- Joins a robot's upper-arm tube to a joint housing, so that the two can be parted and refitted in one position only. 12,000 a year.
- Datum: middle of the seam; heights run toward the tube.
- Tube: aluminium, 86 mm outside, begins at height 30; its end is bored to 80 mm, 25 mm deep. Permanent joint.
- Housing lip: face at 0.7, 95.4 mm across. It has 15 V pockets, 2 mm deep with flanks at 30° to the face, 22.5° apart; the sixteenth place is a slot 10 mm wide and 3.6 mm deep.
- Two half clamps with 30° faces grip both lips. On this side they need a lip ending at 2.4, 95.4 mm across, and a 90 mm neck.
- A rubber band, 117 mm across, seals on a face at height 6.
- Wires pass through the middle.
- Load: 180 N m, bending or twist.

It is a round part with teeth on one face, so I turn it from thick 6061 tube and mill the teeth. A casting would need the same cuts on every fit.

The tube joint is a bonded spigot, 24 mm long, with 0.04 mm of glue gap all round. In bending the glue sees at most 180,000 / (π × 40² × 24) = 1.5 MPa. The spigot's wall is 3 mm, where the metal carries 14 MPa.

Fifteen wedge teeth bear on the pocket flanks and stay 0.4 mm off the bottoms, so the flanks alone take up play. Each carries 180 / 0.045 / 15 = 267 N in twist. The sixteenth place has a square lug, 9.6 mm wide. It is taller than the pockets are deep, so in any other position the clamp can't close.

A collar of 115.2 mm gives the band its face, then flares down to the tube's 86 mm with rounded corners. The bore narrows from 85 to 74 mm.

The part in CadQuery (millimetres):

```python
"""Upper tube end."""

import math
import cadquery as cq


BOND = 0.04
LEAD_IN, EDGE = 0.5, 0.3
TEETH = 16
FLANK = 30
LUG_PLAY, LUG_CHAMFER = 0.2, 0.8
FLANK_RISE = math.tan(math.radians(FLANK))


class WideSeam:
    """A set of named sizes."""

    band, lips, thin_lip, gap, pocket = 12, 2.4, 1.3, 0.4, 2
    tip_gap, slot, lug, cast_neck = 0.4, 10, 3.2, 4.5


class LargeSeam(WideSeam):
    """The wide seam's sizes with the radii of the large one."""

    band_r, lip_r, neck_r, bore_r = 58.2, 47.7, 45, 42.5


UPPER_TUBE_R = 43
UPPER_END = (5, 24)
TUBE_SPIGOT, TUBE_SEAT_WALL = 24, 3  # bonded lap


def outline(points):
    """A closed sketch. A third number rounds that corner, or chamfers it if negative."""
    corners = [p[:2] for p in points]
    sketch = cq.Sketch().polygon([*corners, corners[0]])
    for x, y, size in (p for p in points if len(p) == 3):
        sketch.reset().vertices(cq.selectors.NearestToPointSelector((x, y, 0)))
        if size > 0:
            sketch.fillet(size)
        else:
            sketch.chamfer(-size)
    return sketch.reset()


def ring(points):
    """An outline of (radius, height) points, turned about Z."""
    return cq.Workplane("XZ").placeSketch(outline(points)).revolve(360, (0, 0, 0), (0, 1, 0))


def lip(c):
    """A toothed coupling lip from its bore round to the end of its neck."""
    face = c.lips - c.thin_lip
    return [(c.bore_r, face), (c.lip_r, face), (c.lip_r, c.lips), (c.neck_r, c.lips + (c.lip_r - c.neck_r) * FLANK_RISE), (c.neck_r, c.band / 2)]


def cast_bore_r(c):
    return c.neck_r - c.cast_neck


def wedges(c, tip_gap):
    """The ring of 30 degree wedges that points down from a toothed lip. The place at +X is left to the keying lug."""
    root, depth, start = c.lips - c.thin_lip, c.gap + c.pocket, cast_bore_r(c) - 1
    foot, tip, z = depth / FLANK_RISE, tip_gap / FLANK_RISE, root - depth + tip_gap
    wedge = (
        cq.Workplane("YZ", origin=(start, 0, 0))
        .polyline([(-foot, root), (foot, root), (tip, z), (-tip, z)])
        .close()
        .extrude(c.lip_r + 1 - start)
    )
    part = cq.Workplane()
    for k in range(1, TEETH):
        part = part.add(wedge.rotate((0, 0, 0), (0, 0, 1), 360 * k / TEETH))
    return part.combine()


def teeth(c):
    """The square-sided lug is wider than a pocket: anywhere but in its slot it holds the lips too far apart for the clamp."""
    root = c.lips - c.thin_lip
    crest = root - c.gap - c.lug
    lug = cq.Workplane(origin=(c.neck_r, 0, crest)).box(c.band, c.slot - 2 * LUG_PLAY, root - crest, centered=(True, True, False))
    limits = ring([(c.bore_r, crest), (c.lip_r, crest, -LUG_CHAMFER), (c.lip_r, root), (c.bore_r, root)])
    return wedges(c, c.tip_gap).union(lug).intersect(limits)


def tube_end_bore(r):
    return r - TUBE_SEAT_WALL - 3


def tube_end_profile(c, r, end):
    """A toothed lip, the flare, and the spigot that is bonded into a tube of radius r."""
    start, collar, spigot = c.band / 2, c.band_r - 0.6, r - TUBE_SEAT_WALL - BOND
    joint, tip, bore = start + end[1], start + end[1] + TUBE_SPIGOT, tube_end_bore(r)
    return [*lip(c), (collar, start, -EDGE), (collar, start + end[0], 2), (r, joint - 2.5, 5), (r, joint), (spigot, joint), (spigot, tip, -1),
            (bore, tip, -LEAD_IN), (bore, joint - 1), (c.bore_r, joint - 1 - abs(c.bore_r - bore) * 0.7)]


c = LargeSeam
r = UPPER_TUBE_R
end = UPPER_END

result = ring(tube_end_profile(c, r, end)).union(teeth(c))
```
